Two of these close a worm reducer's case, one on each side, and carry the wheel shaft; that makes 800 a year. Take the case's seat as datum, outward positive. The case offers a 106 mm pilot bore, twelve M8 threads on a 121 mm circle and a 147 mm recess, 13 mm deep, above which nothing may stand. Round the cover it bears seven ticks, 30° apart, as a scale for the settings. A 0.5 mm shim lies on the seat.

The cover holds the cup of a 30209 bearing (85 mm outside, 16 wide), its back 9.75 mm below the seat, and outside it a 45 × 68 × 10 seal. The bearing pushes sideways with up to 21 kN. Oil must stay in, with a 100 × 3 O-ring.

A fitter must also be able to move the wheel toward the worm as the teeth wear: 0.12 mm in all, in steps of 0.05 at most, without new parts and with the setting readable.

The twelve threads already allow twelve positions, so I let the cover itself do the adjusting. The seats for bearing and seal are bored 0.08 mm off the spigot's axis. Half a turn moves the wheel 0.16 mm, and a 30° step at most 0.04. An arrow on the face shows the setting.

The spigot is turned to its gauged bore with 0.04 mm of play, so the cover still turns by hand. The O-ring sits in the spigot, squeezed by a fifth, and seals in every position.

A356 is sand cast, then turned and drilled. The flange is 12 mm thick and ends 0.5 mm below the recess's edge, with the screw heads sunk 8.5 mm. A cast ring groove lightens the thick face and stops short of the arrow.

The cup is pressed 0.04 mm tight, because aluminium grows away from steel when warm. Behind it a 3 mm deep relief gives a puller's claws room.

CAD program (build123d, mm):

```python
"""Bearing cover. z = 0 is the flange's underside, which lies on the shim, 0.5 above the case's seat; +z points outward."""

import math
from build123d import *

CLEAR = {3: 3.4, 4: 4.5, 5: 5.5, 6: 6.6, 8: 9, 10: 11}
STOCK = 2  # on the machined faces of castings
LEAD_IN = 0.5
COVER_FIT = 0.04  # each spigot is turned to its gauged pilot; the pressed cup swells it by half of this play, and the cover still turns by hand
ECCENTRIC = 0.08  # each cover's bearing seat lies off its spigot toward the arrow; one step takes up 1.5 minutes of arc at most
COVER_SEAT = 54.5
PILOT_D = 106
COVER_D, COVER_T, COVER_PCD, COVER_SCREWS, COVER_SINK_D, COVER_SINK = 140, 12, 121, 12, 14, 8.5
GROOVE_R, GROOVE_W, GROOVE_DEPTH, GROOVE_GAP = 44, 12, 8, 38
COVER_SPIGOT, COVER_HUB_D, COVER_HUB = 15, 98, 27
ORING_Z, ORING_W, ORING_ROOT = -7, 3.6, 101.2
ARROW_SPAN, ARROW_BARB, ARROW_W, ARROW_DEPTH = 14, 4, 1.5, 0.5
OUT_SEAL, OUT_SEAL_TOP, COVER_LIP_D = (45, 68, 10), 9, 62
TAPER, CONE_Z = (45, 85, 20.75), 24  # 30209
COVER_SHIM = 0.5
COVER_Z = COVER_SEAT + COVER_SHIM
CUP_SEAT = TAPER[1] - 0.04
CUP_FLOOR = CONE_Z + TAPER[2] - COVER_Z
PULLER_D, PULLER_DEPTH = 76, 3  # room behind the cup for the claws of a puller


def polar(r, angle):
    return r * math.cos(math.radians(angle)), r * math.sin(math.radians(angle))


def circle_of(d, count, start=0):
    return [polar(d / 2, start + 360 * k / count) for k in range(count)]


def section(points):
    """Half the section of a round piece, from (diameter, z) corners; a third number chamfers that corner."""
    corners = []
    for before, (d, z, *cut), after in zip(points[-1:] + points[:-1], points, points[1:] + points[:1]):
        here = Vector(d / 2, z)
        corners += [here + (Vector(p[0] / 2, p[1]) - here).normalized() * cut[0] for p in (before, after)] if cut else [here]
    return [(p.X, p.Y) for p in corners]


def turned(points):
    """The sketch to revolve about z."""
    with BuildSketch(Plane.XZ) as sketch:
        Polygon(*section(points), align=None)
    return sketch.sketch


def cover_groove():
    """The cast ring groove; it stops short of the index arrow on both sides."""
    side, deep = GROOVE_W / 2, GROOVE_DEPTH + STOCK + 1
    with BuildPart() as groove:
        for part in ("run", "end"):
            with BuildSketch(Plane.XZ if part == "end" else Plane.XZ.rotated((0, 0, GROOVE_GAP)), mode=Mode.PRIVATE) as cut:
                with Locations((GROOVE_R * (part == "run"), COVER_T - GROOVE_DEPTH)):
                    Polygon((1 - side, 0), (side - 1, 0), (side - 1 + deep / GROOVE_DEPTH, deep), (1 - side - deep / GROOVE_DEPTH, deep), align=None)
                fillet(cut.vertices().group_by(Axis.Y)[0], 3)
                if part == "end":
                    split(bisect_by=Plane.YZ)
            if part == "run":
                revolve(cut.sketch, Axis.Z, 360 - 2 * GROOVE_GAP)
            else:
                for way in (1, -1):
                    add(Pos(*polar(GROOVE_R, way * GROOVE_GAP)) * Rot(0, 0, way * GROOVE_GAP + 90 + 90 * way) * revolve(cut.sketch, Axis.Z, 180, mode=Mode.PRIVATE))
    return groove.part


ARROW = [[polar(GROOVE_R - 3, 0), polar(GROOVE_R + 6, 0)], *[[polar(GROOVE_R + 2, way * (ARROW_SPAN - ARROW_BARB)), polar(GROOVE_R, way * ARROW_SPAN), polar(GROOVE_R - 2, way * (ARROW_SPAN - ARROW_BARB))] for way in (1, -1)]]
COVER_OUTSIDE = [(COVER_HUB_D, -COVER_HUB, 1), (COVER_HUB_D, -COVER_SPIGOT), (PILOT_D - COVER_FIT, -COVER_SPIGOT, 1), (PILOT_D - COVER_FIT, 0), (COVER_D, 0, LEAD_IN), (COVER_D, COVER_T, 1)]
COVER_INSIDE = [(OUT_SEAL[1], COVER_T, 1), (OUT_SEAL[1], OUT_SEAL_TOP - OUT_SEAL[2]), (COVER_LIP_D, OUT_SEAL_TOP - OUT_SEAL[2]), (COVER_LIP_D, CUP_FLOOR + PULLER_DEPTH),
                (PULLER_D, CUP_FLOOR + PULLER_DEPTH), (PULLER_D, CUP_FLOOR), (CUP_SEAT, CUP_FLOOR), (CUP_SEAT, -COVER_HUB, 1)]

with BuildPart() as cover:
    revolve(turned([(0, -COVER_HUB), *COVER_OUTSIDE, (0, COVER_T)]), Axis.Z)
    revolve(turned([(ORING_ROOT, ORING_Z - ORING_W / 2), (COVER_D, ORING_Z - ORING_W / 2), (COVER_D, ORING_Z + ORING_W / 2), (ORING_ROOT, ORING_Z + ORING_W / 2)]), Axis.Z, mode=Mode.SUBTRACT)
    bore = turned([(0, COVER_T), (OUT_SEAL[1] + 2, COVER_T), (OUT_SEAL[1], COVER_T - 1), *COVER_INSIDE[1:-1], (CUP_SEAT, 1 - COVER_HUB), (CUP_SEAT + 2, -COVER_HUB), (0, -COVER_HUB)])
    revolve(Pos(ECCENTRIC, 0) * bore, Axis((ECCENTRIC, 0, 0), (0, 0, 1)), mode=Mode.SUBTRACT)  # seats of bearing and seal
    add(cover_groove(), mode=Mode.SUBTRACT)
    with Locations(*[(x, y, COVER_T) for x, y in circle_of(COVER_PCD, COVER_SCREWS)]):
        CounterBoreHole(CLEAR[8] / 2, COVER_SINK_D / 2, COVER_SINK, COVER_T + 1)
    with BuildSketch(Plane.XY.offset(COVER_T)):  # the index arrow, by which the backlash setting is read
        SlotArc(Edge.make_three_point_arc(*[polar(GROOVE_R, k * ARROW_SPAN) for k in (-1, 0, 1)]), ARROW_W)
        for a, b in [pair for stroke in ARROW for pair in zip(stroke, stroke[1:])]:
            SlotCenterPoint((Vector(a) + Vector(b)) / 2, b, ARROW_W)
    extrude(amount=-ARROW_DEPTH, mode=Mode.SUBTRACT)

result = cover.part
```
